- An arm on a rocking shaft that carries a long rod, which presses on a hanging liquid bag. 40 a year.
- Datum: the shaft's front end, on its axis. The shaft is a 1:10 taper, 17.4 mm at the end and 19 mm at 16 mm behind it, where a seal's track begins; keep off the track. It has a 5 x 5 x 12 mm key, whose top is 11.1 mm from the axis, and an M6 thread in its end.
- The key points towards the rod.
- Rod: 15 mm across, 334 mm long, with a root spigot 12 mm across and 10 mm long. It starts 90 mm from the shaft's axis.
- With the arm leaning 25° left of upright, seen from the front, the rod points forward and falls 12°.
- A facing arm, 22 mm across its end, closes until the rod roots are 38 mm apart, centre to centre. This arm then leans 5° to the right, and the other root is 25 mm lower. Leave 10 mm between the arms.
- Design load: 140 N sideways at the rod's tip. No play, as the load reverses.
- Wiped with disinfectant after each run.

The design load mostly twists the arm: 140 N on a rod of 334 mm gives 47 N m. The web is 18 mm wide and 14 mm thick. Where it is thinnest, beside the eye, that is 89 MPa of shear, which annealed 316 bears: it yields at 0.577 x 205 = 118 MPa. 316 also stands the wiping and can be welded to the rod.

I mill it from flat bar. The hub is 28 mm across and 16 mm thick, bored to the shaft's taper. It ends 1 mm short of the seal's track and stands 1 mm past the shaft's end, so a screw and cap can draw it tight before anything bottoms.

The 12° is cut into the rod's seat on an angle plate, so the rod itself stays straight. The seat's centre lies 13.5 mm up the 16 mm eye; its high side is then at 15.8 mm, and the whole face cleans up. The eye is 22 mm across, which leaves a 3.5 mm ledge round the rod for a weld, and 16 mm to the facing arm's end. That end comes closest to the web, at 11 mm.

The seat sets the web's width. Its cutter reaches 14 mm from the rod's centre and thins the web beside the eye to about 11.2 mm, so the design load gives 47,000/(0.234 x 18 x 11.2²) = 89 MPa there. In a web 14 mm wide it would give 47,000/(0.221 x 14 x 11.2²) = 121 MPa, 3 MPa past yield.

CAD program (CadQuery, mm):

```python
"""Sloped arm. Its rod runs downhill, which sets the liquid circling in the bag.
The origin is on the shaft's axis at the hub's back, 15 mm behind the shaft's front end; z points to the front, x to the rod.
Only the y of nose_d is counted otherwise: it runs to the rear, and the hub's back is at ARM_Y."""

import cadquery as cq

ARM_LENGTH, ARM_OPEN, ARM_Y = 90, 25, -4
ARM_T, ARM_WEB, ARM_WIDTH, ARM_HUB, ARM_EYE, ARM_BLEND = 16, 14, 18, 28, 22, 10       # the width makes up for what the seat's cutter takes off the web
ROD_SLOPE = 12
ROD_SPIGOT, ROD_SPIGOT_LENGTH = 12, 10
SLOPED_SEAT = 13.5                  # height of the sloping rod's seat on its arm
HUB_TAPER = 1 / 10
DRAW_UP = 1
NOSE_KEY_FLOOR = 6.1
TRACK_D = 19
NOSE_KEY = (5, 3, 2.3, 12)
LEAD_IN = 0.5


def keyway(bore, key, length):
    return cq.Workplane("XY").box(bore / 2 + key[2], key[0], length, centered=(False, True, False))


def nose_d(y):
    """Diameter of the taper on which an arm sits; it runs out into the seal's track just behind the arm."""
    return TRACK_D - HUB_TAPER * (ARM_Y + DRAW_UP - y)


SLOPED_ROD_SEAT = (
    cq.Location((ARM_LENGTH, 0, SLOPED_SEAT))
    * cq.Location((0, 0, 0), (0, 0, 1), -90 - ARM_OPEN)
    * cq.Location((0, 0, 0), (1, 0, 0), ROD_SLOPE)
)


def arm_web():
    return (
        cq.Workplane("XY")
        .circle(ARM_HUB / 2).extrude(ARM_WEB)
        .moveTo(ARM_LENGTH, 0).circle(ARM_EYE / 2).extrude(ARM_WEB)
        .moveTo(ARM_LENGTH / 2, 0).rect(ARM_LENGTH, ARM_WIDTH).extrude(ARM_WEB)
        .edges("|Z")
        .filter(lambda e: abs(abs(e.Center().y) - ARM_WIDTH / 2) < 0.01)
        .fillet(ARM_BLEND)
    )


HUB_BORE, HUB_KEYWAY = (nose_d(ARM_Y), nose_d(ARM_Y - ARM_T)), 2 * (NOSE_KEY_FLOOR + NOSE_KEY[1])      # the keyway is that of a plain bore of this size

# seat, spigot hole and lead-in, turned about the rod's axis
rod_seat = (
    cq.Workplane("XZ")
    .polyline([
        (0, -ROD_SPIGOT_LENGTH - 0.5),
        (ROD_SPIGOT / 2, -ROD_SPIGOT_LENGTH - 0.5),
        (ROD_SPIGOT / 2, -LEAD_IN),
        (ROD_SPIGOT / 2 + LEAD_IN, 0),
        (ARM_EYE / 2 + 3, 0),
        (ARM_EYE / 2 + 3, 6),
        (0, 6),
    ])
    .close()
    .revolve(360, (0, 0), (0, 1))
    .val()
    .moved(SLOPED_ROD_SEAT)
)

arm = (
    arm_web()
    .union(cq.Workplane("XY").circle(ARM_HUB / 2).extrude(ARM_T))
    .union(cq.Workplane("XY").center(ARM_LENGTH, 0).circle(ARM_EYE / 2).extrude(ARM_T))
    .cut(cq.Workplane(obj=cq.Solid.makeCone(HUB_BORE[0] / 2, HUB_BORE[1] / 2, ARM_T)))
    .cut(keyway(HUB_KEYWAY, NOSE_KEY, ARM_T))
    .cut(cq.Workplane(obj=rod_seat))
)

result = arm
```
